I need a tray for the electronics behind a table-top robot arm. It lies on flat card, 1 thick, on a table; the card is open under the tray from x = -66 to 76 and from y = -45.5 to 45.5. Datum: tray centre, y to the rear, all in mm.

- Breadboard, 54.6 x 82.6, centred at (-29.5, -1), self-adhesive underneath. Two joining lugs stick out 1.4 from its left side, starting 3 above its underside.
- Controller board, 1.6 thick, mounting holes at (15.5, 30.5), (48.6, -21.5), (63.8, 29.3) and (20.6, -21.5). Two tapping screws, 2.9 x 9.5, go in the first two. Its USB socket overhangs the board's rear edge, to y = 51. Its header pins are soldered underneath; the one nearest to a mounting hole is at (63.8, 25.7).
- Two insulated clips, each about 10 wide and 40 long, lie one behind the other to the left of the breadboard.

The card in front steps up at y = -64.5, and the card ends at y = 60.5 behind. Jumper wires get pushed in and pulled out by hand. We need one, for a dry room.

For one tray with bosses and a fence, printing in PLA beats anything that needs a tool. Everything rises straight from the floor, so it prints flat on the bed without supports.

The tray is 162 x 107 mm with a 2 mm floor and a rim 5 mm wide and 6 mm high, chamfered on top. That leaves 17 mm beside the breadboard for the clips.

Four bosses, 6.5 mm high, put the controller's underside at 8.5 mm, so the USB socket passes over the rim. Two have 2.3 mm pilot holes; the screws go in 7.9 mm and stop short of the tray's underside. The other two only support the board when wires are pushed in. The one at (63.8, 29.3) is 4.5 mm in diameter, the other three 6.5 mm: it stands 3.6 mm from a header pin, whose solder, about 0.9 mm in radius, begins at 2.7 mm. A 6.5 mm boss would reach 3.25 mm, and the board would stand on that joint; this one reaches 2.25 mm and clears the solder by 0.45 mm.

A fence with 0.3 mm of play holds the breadboard against sideways pulls. It is 2.4 mm high, below the lugs at 3 mm. The floor is open under both boards, which saves plastic and time; a 7 mm ledge remains for the breadboard's adhesive. Over the opening in the card the floor can sink 1 mm to the table when wires are pushed in; across 91 mm that strains it by 6 x 2 x 1 / 91² = 0.15 %, which PLA bears.

CAD program (build123d, mm):

```python
"""Holder, built about the tray's centre with its underside at z = 0. The places named _AT are measured from the arm's base axis."""

from functools import cache
from build123d import *

UPRIGHT = (Align.CENTER, Align.CENTER, Align.MIN)
HOLDER_AT, HOLDER_W, HOLDER_L, HOLDER_H, HOLDER_FLOOR = (13, 166.5), 162, 107, 6, 2
HOLDER_R, RIM_W, RIM_CHAMFER = 4, 5, 2
FENCE_W, FENCE_H, FENCE_PLAY = 1.6, 2.4, 0.3  # round the breadboard
BOSS_D, BOSS_H, BOSS_PILOT = 6.5, 6.5, 2.3
SLIM_BOSS_D = 4.5  # at the third hole, clear of a header pin's solder
LEDGE, UNO_OPENING = 7, (38, 44)  # the floor is open under both boards
BREADBOARD_AT, BREADBOARD = (-16.5, 165.5), (54.6, 82.6, 9)  # half-size, 400 points
UNO_AT = (26, 211)  # the corner by the power jack
UNO_MIDDLE = (36, 26.7)
UNO_HOLES = ((14, 2.5), (66, 35.6), (15.2, 50.8), (66, 7.6))  # Arduino Uno R3 pattern; screws in the first two


def uno_on_holder(u, v):
    return UNO_AT[0] + v - HOLDER_AT[0], UNO_AT[1] - u - HOLDER_AT[1]


@cache
def make_holder():
    """The tray for controller and breadboard."""
    seat = BREADBOARD[0] + 2 * FENCE_PLAY, BREADBOARD[1] + 2 * FENCE_PLAY
    with BuildPart() as holder:
        with BuildSketch():
            RectangleRounded(HOLDER_W, HOLDER_L, HOLDER_R)
        extrude(amount=HOLDER_H)
        chamfer(holder.edges().group_by(Axis.Z)[-1], RIM_CHAMFER)
        with BuildSketch(Plane.XY.offset(HOLDER_FLOOR)):
            RectangleRounded(HOLDER_W - 2 * RIM_W, HOLDER_L - 2 * RIM_W, HOLDER_R / 2)
        extrude(amount=HOLDER_H, mode=Mode.SUBTRACT)
        with BuildSketch(Plane.XY.offset(HOLDER_FLOOR)):
            with Locations((BREADBOARD_AT[0] - HOLDER_AT[0], BREADBOARD_AT[1] - HOLDER_AT[1])):
                RectangleRounded(seat[0] + 2 * FENCE_W, seat[1] + 2 * FENCE_W, FENCE_W)
                Rectangle(*seat, mode=Mode.SUBTRACT)
        extrude(amount=FENCE_H)
        with BuildSketch():
            with Locations((BREADBOARD_AT[0] - HOLDER_AT[0], BREADBOARD_AT[1] - HOLDER_AT[1])):
                RectangleRounded(seat[0] - 2 * LEDGE, seat[1] - 2 * LEDGE, HOLDER_R)
            with Locations(uno_on_holder(*UNO_MIDDLE)):
                RectangleRounded(*UNO_OPENING, HOLDER_R)
        extrude(amount=HOLDER_FLOOR, mode=Mode.SUBTRACT)
        for hole in UNO_HOLES:
            with Locations((*uno_on_holder(*hole), HOLDER_FLOOR)):
                Cylinder((SLIM_BOSS_D if hole == UNO_HOLES[2] else BOSS_D) / 2, BOSS_H, align=UPRIGHT)
        with Locations(*[(*uno_on_holder(*hole), HOLDER_FLOOR + BOSS_H) for hole in UNO_HOLES[:2]]):
            Hole(BOSS_PILOT / 2)
    return holder.part


result = make_holder()
```
